- One side of a robotic thumb's long segment, which encloses the thumb's drive. An opposite half meets it at the mid-plane x = 0.
- Datum: tip pin at y = z = 0; z toward the tip, y toward the gripping side.
- 2 mm pins along x, fixed in both halves: tip pin (0, 0), spring pin (0, -5.7), base pin (-13.8, -79.2), rod pin (-3, -11), all (y, z).
- Between the halves: a lever and two links, together 15.0 wide, along the segment; a yoke boss 14.9 wide at the base pin; a rod 3.94 thick at the rod pin.
- Drive: 13 mm square, circuit board on its back. Its tail pin, at about (-3.5, -78.3), shifts 2 mm backward as the thumb closes.
- Loads on both halves together: 200 N from the rod toward the root, and up to 40 N from the links toward the tip.
- A rubber bellows over the root leaves 10 mm beside the mid-plane.
- 2,000 a year, indoors.

The drive, lever and links have to be laid in before the segment closes, so it is split along its mid-plane. Each half is then an open tray, which a die makes without slides. I use A380 with a 1.3 mm wall.

The outer face lies 9 mm from the mid-plane. That puts the inner wall at 7.7 mm, 0.2 mm clear of the links. Below z = -35 the back wall steps out by 1.8 mm, because the drive rocks backward there with its board.

No screw fits beside the drive. Two bosses stand outside the back wall instead, at z = -48 and -63, with 2.2 mm holes for M2.

A boss inside reaches to 0.15 mm from the rod and holds its pin close to the load. Toward the yoke the tray ends and only a flat cheek goes on. There the base pin takes up to 100 N, half the rod's force, on 1.0 mm of full bore: 50 MPa, which A380 bears. Pins are pressed into 1.98 mm bores with lead-ins.

The model, in CadQuery:

```python
"""Thumb outer half."""

import math
import cadquery as cq

DRAFT = 1.0  # degrees, on die-cast walls
PIN = 2.0  # every pivot is a hardened m6 dowel, tight in one member
TIGHT = 0.02  # a dowel's seat is reamed so much under
PIN_SEAT = PIN - TIGHT
LEAD_IN = 0.3  # chamfer at the mouth by which a pin goes in
CLEARANCE = {1.6: 1.8, 2: 2.2, 2.5: 2.7, 3: 3.4}
ROD_D = 3.94
RIM_CHAMFER = 0.6
THUMB_BASE = (-13.8, -79.2)
THUMB_TAIL = (-3.5, -78.3)
THUMB_ROD = (-3.0, -11.0)
THUMB_DOWEL = (0.0, -5.7)
THUMB_SCREWS = [(-18.3, -48.0), (-18.3, -63.0)]
THUMB_BULGE, THUMB_BULGE_Z = 1.8, (-41.0, -35.0)  # under the bellows the back wall steps out, so that the cylinder can rock with its board
THUMB_W, THUMB_FRONT, THUMB_BACK, THUMB_CORNER, THUMB_WALL = 18.0, 5.2, -14.5, 4.5, 1.3
THUMB_END = [(8, 0.2), (2.2, 2.9, 2.5), (-3.0, 2.6, 3.0), (-9.0, -3.0, 4.0), (-17, -2.3)]  # the segment's far end


def lean(depth, degrees=DRAFT):
    return depth * math.tan(math.radians(degrees))


def outline(plane, points):
    """A closed wire through corners (a, b), or (a, b, radius) where they are rounded. The first corner is sharp."""
    corners = [cq.Vector(*p[:2]) for p in points]
    path = plane.moveTo(corners[0].x, corners[0].y)
    for k, p in enumerate(points[1:], 1):
        here = corners[k]
        if len(p) < 3:
            path = path.lineTo(here.x, here.y)
            continue
        a, b = (corners[k - 1] - here).normalized(), (corners[(k + 1) % len(points)] - here).normalized()
        half = math.acos(a.dot(b)) / 2
        reach = p[2] / math.tan(half)
        first, last = here + a * reach, here + b * reach
        middle = here + (a + b).normalized() * (p[2] / math.sin(half) - p[2])
        path = path.lineTo(first.x, first.y).threePointArc((middle.x, middle.y), (last.x, last.y))
    return path.close()


def wedge(points, depth, taper):
    """A (y, z) outline drawn from the seam at x = 0, with draft."""
    return outline(cq.Workplane("YZ"), points).extrude(depth, taper=taper)


def reamed(place, along, d, depth, tip=0.0):
    """A pin's hole along x (1) or -x (-1), with a lead-in at its mouth."""
    r = d / 2
    mouth = round(d + 2 * LEAD_IN, 1) / 2
    section = [(-0.4, 0), (-0.4, mouth), (0, mouth), (mouth - r, r), (depth, r), (depth + tip, 0)]
    return (
        cq.Workplane("XY", origin=place)
        .polyline([(along * a, b) for a, b in section])
        .close()
        .revolve(360, (0, 0, 0), (1, 0, 0))
    )


def thumb_corners(grow, back):
    """The section's rounded corners at the back and the front, with draft from the seam between the halves."""
    w, r = THUMB_W / 2 + grow, THUMB_CORNER + grow
    return (w, back - grow + lean(w), r), (w, THUMB_FRONT + grow - lean(w), r - 1.5)


def thumb_section(z, grow=0.0, back=THUMB_BACK):
    """Half of the long segment's section."""
    corners = thumb_corners(grow, back)
    return outline(cq.Workplane("XY", origin=(0, 0, z)), [(0, back - grow), *corners, (0, THUMB_FRONT + grow)])


def thumb_ramp(grow):
    """The piece in which the back wall steps out: its back part is drawn aslant, its front part straight."""
    w, deep = THUMB_W / 2 + grow, THUMB_BACK - THUMB_BULGE
    start, end = THUMB_BULGE_Z
    back_corner, front_corner = thumb_corners(grow, deep)
    plane = cq.Workplane("XY", origin=(0, 0, start))
    back_wire = outline(plane, [(0, deep - grow), back_corner, (w, -5), (0, -5)]).val()
    slanted = cq.Solid.extrudeLinear(cq.Face.makeFromWires(back_wire), cq.Vector(0, THUMB_BULGE, end - start))
    plane = cq.Workplane("XY", origin=(0, 0, start))
    straight = outline(plane, [(0, -8), (w, -8), front_corner, (0, THUMB_FRONT + grow)]).extrude(end - start)
    return straight.union(cq.Workplane(obj=slanted))


def thumb_tube(grow, low, high):
    """Half of the long segment between two heights, so far outside its skin."""
    start, end = THUMB_BULGE_Z
    return (
        thumb_section(low, grow, THUMB_BACK - THUMB_BULGE)
        .extrude(start - low)
        .union(thumb_ramp(grow))
        .union(thumb_section(end, grow).extrude(high - end))
    )


THUMB_HEEL = [(THUMB_FRONT + 1, -57.0), (1.5, -62.0), (-0.9, THUMB_TAIL[1] - 2.4, 2.0), (THUMB_BASE[0] - 2.9, THUMB_BASE[1] - 3.1, 2.8)]  # the cheeks at the yoke
THUMB_TUBE_END = -66.0

w, back = THUMB_W / 2, THUMB_BACK - THUMB_BULGE

half = thumb_tube(0, THUMB_TUBE_END, 4).cut(wedge([(8, 10), (-17, 10), *reversed(THUMB_END)], 12, -DRAFT))

skin = thumb_section(0).val()


def on_rim(edge):
    middle = edge.positionAt(0.5)
    if middle.z < -5 or middle.x < 0.01:
        return False
    return skin.distance(cq.Vertex.makeVertex(middle.x, middle.y, 0)) < 0.01


half = half.edges().filter(on_rim).chamfer(RIM_CHAMFER)

for y, z in THUMB_SCREWS:
    boss = [(back + 4, z - 3.3), (back + 4, z + 3.3), (y - 2.3, z + 2.0, 2.0), (y - 2.3, z - 2.0, 2.0)]
    half = half.union(wedge(boss, 4.0, 2 * DRAFT))

half = half.cut(thumb_tube(-THUMB_WALL, THUMB_TUBE_END - 1, 5))
half = half.cut(wedge([*THUMB_HEEL[:2], (0.6, THUMB_TUBE_END - 1), (8, THUMB_TUBE_END - 1)], 12, -DRAFT))

cheek = [
    (1.4, -62.0),
    *THUMB_HEEL[2:4],
    (THUMB_BASE[0] - 2.9, -73, 3.0),
    (back + THUMB_CORNER, THUMB_TUBE_END, 3.0),
    (back + THUMB_CORNER, -62),
]
half = half.union(outline(cq.Workplane("YZ", origin=(w - THUMB_WALL, 0, 0)), cheek).extrude(THUMB_WALL))

# boss for the rod's pin
rod_face = ROD_D / 2 + 0.15
half = half.union(
    cq.Workplane("YZ", origin=(rod_face, *THUMB_ROD))
    .circle(1.85)
    .extrude(w - THUMB_WALL / 2 - ROD_D / 2, taper=-DRAFT)
)

for point in ((0, 0), THUMB_DOWEL, THUMB_BASE):
    half = half.cut(reamed((w, *point), -1, PIN_SEAT, THUMB_WALL + 0.6))
half = half.cut(reamed((rod_face, *THUMB_ROD), 1, PIN_SEAT, 5.3, tip=0.3 * PIN_SEAT))

# this half takes the screws' heads
half = half.cut(cq.Workplane("YZ").pushPoints(THUMB_SCREWS).circle(CLEARANCE[2] / 2).extrude(4.4))

result = half.mirror("YZ")
```
